The bottom drawer of a tool cabinet needs a floor and two side walls. Separate end walls and a front are added to it. Sizes are from the underside and from the front end of the 360 mm long box.

- Contents: 30 kg, up to 150 mm high, on a 2 mm mat; hands reach in over the sides.
- Slides: rail faces 468.6 mm apart. Each rail has an upturned tab, 10 mm wide and 12 mm high, centred 87 mm back; the load rests on its root at a height of 111 mm. It hooks in from outside.
- Each rail is also riveted, with 4 mm rivets 73 and 322 mm back, 117 mm up.
- End walls: 0.8 mm sheet, with bends that need the last 1.6 mm at each end. They support the floor's ends.
- Height available: 210 mm.
- Damp, oily use; 4,000 a year.

Floor and sides are one strip of 0.8 mm DC01, laser cut and folded on the brake. With the ends left open, every bend is straight and runs the full length.

The floor rests on four edges. As a plate 469 x 360 mm under 295 N it would see about 0.415 x 0.00175 x 360² / 0.8² = 147 MPa in bending alone, just over the 140 MPa at which the softest DC01 yields. But bending alone would also mean a sag of 0.07 x 0.00175 x 360⁴ / (210 000 x 0.8³) = 19 mm. The floor dishes far less, since it soon carries most of the load as a stretched skin. With edges taken as straight but free to draw in, its sag w in mm follows from w + 0.57 w³ = 19, which gives 3 mm. Bending then adds 147 x 3 / 19 = 23 MPa and stretching π² x 210 000 x 3² / (8 x 360²) = 18 MPa, together 41 MPa, so 0.8 mm is enough.

Walls 177 mm high leave 174 mm above the mat. Their rims fold inward and down in an open hem, 3.2 mm wide and 8 mm deep, which stiffens the long edge and keeps a raw edge from the hands.

Each side has a 12 x 14 mm slot whose upper edge, at 111 mm, sits on the slide's tab. The tab passes through the slot, then the rail lifts behind the wall. Two 4.3 mm holes take the rivets after powder coating. The strip is 356.8 mm long, to leave room for the end walls' bends.

CAD program (CadQuery, mm):

```python
"""Deep tray."""

import cadquery as cq

W = 533
POST = 19
T = 0.8
OPENING_W = W - 2 * POST
FRONT_T = 18
SHALLOW, MEDIUM, DEEP = 113, 167, 226
SLIDE_T = 13.2  # side space of a standard 45 mm ball slide, 12.7 to 13.5, less 0.16 of powder coat
TRAY_W = OPENING_W - 2 * SLIDE_T
TRAY_DROP, TRAY_RISE = 36, 13
TRAY_L = 360
HEM = 8
TRAY_Y = FRONT_T + TRAY_L / 2
SLIDE_DROP = {SHALLOW: 70, MEDIUM: 96, DEEP: 96}
SLIDE_Y = 30
TAB_AT = 75
TAB_Z = -6
TAB_HOLE = (12, 14)
RIVETS_AT = (61, 310)  # on the inner rail
RIVET_HOLE = 4.3


def tray_height(front):
    return front - TRAY_DROP - TRAY_RISE


def make_tray(front):
    """Floor and hemmed sides; the origin is the middle of its underside."""
    x, h = TRAY_W / 2, tray_height(front)
    slide_z = front - TRAY_RISE - SLIDE_DROP[front]
    half = (
        cq.Workplane("XZ")
        .moveTo(0, 0)
        .lineTo(x - 2 * T, 0)
        .tangentArcPoint((x, 2 * T), relative=False)
        .lineTo(x, h - 2 * T)
        .tangentArcPoint((x - 4 * T, h - 2 * T), relative=False)  # a hem has no flat between its two corners
        .lineTo(x - 4 * T, h - HEM)
        .lineTo(x - 3 * T, h - HEM)
        .lineTo(x - 3 * T, h - 2 * T)
        .tangentArcPoint((x - T, h - 2 * T), relative=False)
        .lineTo(x - T, 2 * T)
        .tangentArcPoint((x - 2 * T, T), relative=False)
        .lineTo(0, T)
        .close()
        .extrude(TRAY_L / 2 - 2 * T, both=True)
    )
    tray = half.mirror("YZ", union=True)

    slide = cq.Workplane("YZ", origin=(0, SLIDE_Y - TRAY_Y, slide_z))
    tab_holes = (
        slide.center(TAB_AT, TAB_Z - TAB_HOLE[1] / 2)
        .box(*TAB_HOLE, 2 * x)
        .edges("|X")
        .fillet(0.5)
    )
    rivet_holes = (
        slide.pushPoints([(y, 0) for y in RIVETS_AT])
        .circle(RIVET_HOLE / 2)
        .extrude(x, both=True)
    )
    return tray.cut(tab_holes).cut(rivet_holes)


result = make_tray(DEEP)
```
